Foremost bulkhead of a drone's fuselage: it holds the shell's shape and carries the front of the battery tray. x is measured from the centre line, z up, in mm.

- The shell's inside here is an oval about 188 wide and 192 high. Above z 423 its wall is the battery hatch, which lifts off. A joint strip 24 wide and 1.5 thick runs along its keel.
- A rail 4 thick and 14 wide runs along each side. It starts flush with the frame's front face at z 411, passes through the frame and rises aft at 5°.
- Two tray lugs are bonded in by tongues of 10 x 6 at x ±35, z 317. A hatch lug has the same tongue on the centre line at about z 456.
- The tray brings 45 N at rest and 135 N in a hard landing.
- An air hose passes at x 0, z 416.
- A sensor, 30 wide and 24 high, is stuck on the rear face, centred at z 380.
- Dry interior. Yearly need: 60.

Light loads and a flat shape call for birch plywood, 6 mm thick, cut by laser. It bonds well and gives the lugs' tongues some depth to hold in.

The outline follows the shell's inside with a 0.05 mm bond gap. That is too little for the hatch, which must lift off and seat again, and whose wall and the laser's cut can each stray by more than 0.05 mm: from z 422, just below the hatch, the edge lies 0.3 mm further in. Slots for the three tongues are 0.1 mm larger all round. At each side a notch takes 9 mm of the rail's width; the rail's own notch takes the other 5. That notch is open ahead, since the rail ends there, so it stops the frame only from moving aft: the frame is held back against its step while the glue sets, and that fixes the station. A 25 mm notch clears the keel strip.

Three windows take out weight where nothing is attached. The upper one, 104 x 44 mm, also lets the air hose through. The two lower ones, 44 x 56 mm, leave a post 48 mm wide between them, and the sensor sticks to that. Below them 14 mm of wood remains above the tray lugs' slots, which carry the 135 N. The windows' corners are rounded by about 18 mm.

The part in CadQuery (millimetres):

```python
"""Nose frame."""

import math
import cadquery as cq


def Sizes(**sizes):
    """A named set of sizes."""
    return type("Sizes", (), sizes)


GLUE = 0.1
SHELL = 1.5
PLY, FRAME = 4, 6  # plywood: ribs, rails and trays; frames
FUSELAGE = Sizes(nose=-532, point=1500, draft=3, rows=[
    (-532, 0, 364, 364, 364, 2.0, 2.0),
    (-495, 55, 311, 415, 367, 2.0, 2.0),
    (-385, 93, 282, 471, 390, 2.2, 2.3),
    (-200, 117, 268, 511, 434, 2.3, 2.7),
    (0, 124, 266, 527, 472, 2.4, 2.9),
    (160, 122, 268, 529, 478, 2.4, 2.9),
    (330, 111, 280, 509, 459, 2.4, 2.7),
    (580, 79, 311, 467, 412, 2.3, 2.4),
    (800, 59, 336, 450, 398, 2.2, 2.2),
    (1020, 49, 352, 451, 402, 2.2, 2.2),
    (1240, 42, 368, 451, 409, 2.5, 2.5)])
NOSE_FRAME = -371  # station of the frame
RAILS = {"Front sill rail": ((NOSE_FRAME, 411), (24, 445))}
RAIL = Sizes(wide=14, lap=5)
STRIP = Sizes(wide=24, thick=1.5, bond=0.15)  # laps the shells' seam from inside
LUG = Sizes(tongue=(10, 6), drop=5)  # carries a hatch or a tray; its tongue is bonded into a frame
CAPTIVE = Sizes(under=14)  # the battery hatch's screws
HATCH_EDGE, HATCH_ROOM = 422, 0.3  # z just below the battery hatch; its room beyond the bond gap, to lift off and seat again
TRAY = Sizes(z=322, lug_x=35)


def count_to(values, v):
    """How many of the sorted values lie at or below v."""
    return sum(value <= v for value in values)


def hull_turn(hull, y):
    """The run along a hull, in a measure that keeps its ends round."""
    return math.acos(1 - 2 * (y - hull.nose) / (hull.point - hull.nose))


def hull_row(hull, y):
    """Half width, bottom, top, widest line and fullness at y, on cubic splines through the rows."""
    knots = [hull_turn(hull, row[0]) for row in hull.rows]
    k = min(count_to(knots, hull_turn(hull, y)), len(knots) - 1) - 1
    step = knots[k + 1] - knots[k]
    t, row = (hull_turn(hull, y) - knots[k]) / step, []
    for v in list(zip(*hull.rows))[1:]:
        bend = [0.0] * len(v)
        for i in 20 * list(range(1, len(v) - 1)):
            a, b = knots[i] - knots[i - 1], knots[i + 1] - knots[i]
            bend[i] = (6 * ((v[i + 1] - v[i]) / b - (v[i] - v[i - 1]) / a) - a * bend[i - 1] - b * bend[i + 1]) / (2 * (a + b))
        row.append(v[k] * (1 - t) + v[k + 1] * t - step ** 2 * t * (1 - t) * ((2 - t) * bend[k] + (1 + t) * bend[k + 1]) / 6)
    return row


def hull_quarter(hull, y, up, count=8):
    """Points (x, z) and normals of a section, evenly from the keel or crown to the widest line. It leans in by the draft."""
    half, bottom, top, mid, above, below = hull_row(hull, y)
    high, power = (top - mid, above) if up > 0 else (mid - bottom, below)
    fine = []
    for k in range(401):
        s, c = math.sin(k * math.pi / 800), abs(math.cos(k * math.pi / 800))
        r = (s ** power + c ** power) ** (-1 / power)
        fine.append((half * r * s, mid + up * r * c * (high - math.tan(math.radians(hull.draft)) * half * r * s)))
    run, points = [0], []
    for a, b in zip(fine, fine[1:]):
        run.append(run[-1] + math.dist(a, b))
    for k in range(count + 1):
        i = min(count_to(run, run[-1] * k / count), 400) - 1
        (x0, z0), (x1, z1), step = fine[i], fine[i + 1], run[i + 1] - run[i]
        t = (run[-1] * k / count - run[i]) / step
        normal = (1, 0) if k == count else (up * (z0 - z1) / step, up * (x1 - x0) / step)
        points.append((x0 + t * (x1 - x0), z0 + t * (z1 - z0), *normal))
    return points


def hull_edge(hull, y, up, inset=0.0, thick=0.0):
    """A quarter of the section at y, inset square to the skin; with thick, one that a plate so thick fits in."""
    points, normals = [], []
    for (x, z, nx, nz), (xa, za, *_) in zip(hull_quarter(hull, y, up), hull_quarter(hull, y - 0.05, up)):
        slope = ((x - xa) * nx + (z - za) * nz) / 0.05
        step = inset * math.hypot(1, slope) + abs(slope) * thick / 2
        points.append(cq.Vector(x - nx * step, y, z - nz * step) if points else cq.Vector(0, y, z - step / nz))
        normals.append(cq.Vector(up * nz, 0, -up * nx))
    pace = sum((b - a).Length for a, b in zip(points, points[1:])) / (len(points) - 1)
    return cq.Edge.makeSpline(points, tangents=[normals[0] * pace, normals[-1] * pace],
                              parameters=[float(k) for k in range(len(points))], scale=False)


def hull_wire(hull, y, inset=0.0, thick=0.0):
    upper, lower = (hull_edge(hull, y, up, inset, thick) for up in (1, -1))
    return cq.Wire.assembleEdges([upper, lower, lower.mirror("YZ"), upper.mirror("YZ")])


def crown(y):
    return hull_row(FUSELAGE, y)[2]


def flank(y, z, inset=0.0):
    """How far out the fuselage's skin, or a face so far inside it, lies at y and z."""
    points = []
    for up in (1, -1):
        for (x, high, nx, nz), (xa, za, *_) in zip(hull_quarter(FUSELAGE, y, up, 100), hull_quarter(FUSELAGE, y - 0.05, up, 100)):
            step = inset * math.hypot(1, ((x - xa) * nx + (high - za) * nz) / 0.05)
            points.append((high - nz * step, x - nx * step))
    points.sort()
    k = min(max(count_to(points, (z,)), 1), len(points) - 1)
    (z0, x0), (z1, x1) = points[k - 1], points[k]
    return max(x0 + (x1 - x0) * (z - z0) / (z1 - z0), 0)


def rail_slope(name):
    (y0, z0), (y1, z1) = RAILS[name]
    return math.atan2(z1 - z0, y1 - y0)


def rail_at(name, y):
    """x of the rail's outer edge, and z of its middle."""
    y0, z0 = RAILS[name][0]
    z = z0 + (y - y0) * math.tan(rail_slope(name))
    return min(flank(y, z + up, SHELL + GLUE / 2) for up in (-PLY / 2, PLY / 2)), z


y = NOSE_FRAME
windows = [(0, 424, 104, 44), (46, 362, 44, 56)]
thick = FRAME

sheet = cq.Workplane("XZ", origin=(0, y, 0))
outline, under_strip, under_hatch = (
    sheet.newObject([hull_wire(FUSELAGE, y, inset, thick)]).toPending().extrude(thick)
    for inset in (SHELL + GLUE / 2, SHELL + STRIP.bond + STRIP.thick + GLUE, SHELL + GLUE / 2 + HATCH_ROOM))

# room for the keel strip and the battery hatch
keel_notch = sheet.center(0, 300).rect(STRIP.wide + 1, 200).extrude(thick).cut(under_strip)
hatch_notch = sheet.center(0, HATCH_EDGE + 100).rect(300, 200).extrude(thick).cut(under_hatch)
plate = outline.cut(keel_notch).cut(hatch_notch)

for x, z, wide, high in windows:
    window = (
        sheet.pushPoints(list({(x, z), (-x, z)}))
        .rect(wide, high)
        .extrude(thick)
        .edges("|Y")
        .fillet(min(20, 0.4 * min(wide, high)))
    )
    plate = plate.cut(window)

# slots for the lugs' tongues and the sill rails
slots = [(0, round(crown(y)) - CAPTIVE.under - LUG.drop, *LUG.tongue),
         (TRAY.lug_x, TRAY.z - LUG.drop, *LUG.tongue)]
for name in RAILS:
    (x, z), slope = rail_at(name, y), rail_slope(name)
    slots.append((x + RAIL.lap, z, 2 * RAIL.wide, PLY / math.cos(slope) + thick * abs(math.tan(slope))))
for x, z, wide, high in slots:
    slot = sheet.pushPoints(list({(x, z), (-x, z)})).rect(wide + 2 * GLUE, high + 2 * GLUE).extrude(thick)
    plate = plate.cut(slot)

result = plate.translate((0, thick / 2 - y, 0))
```
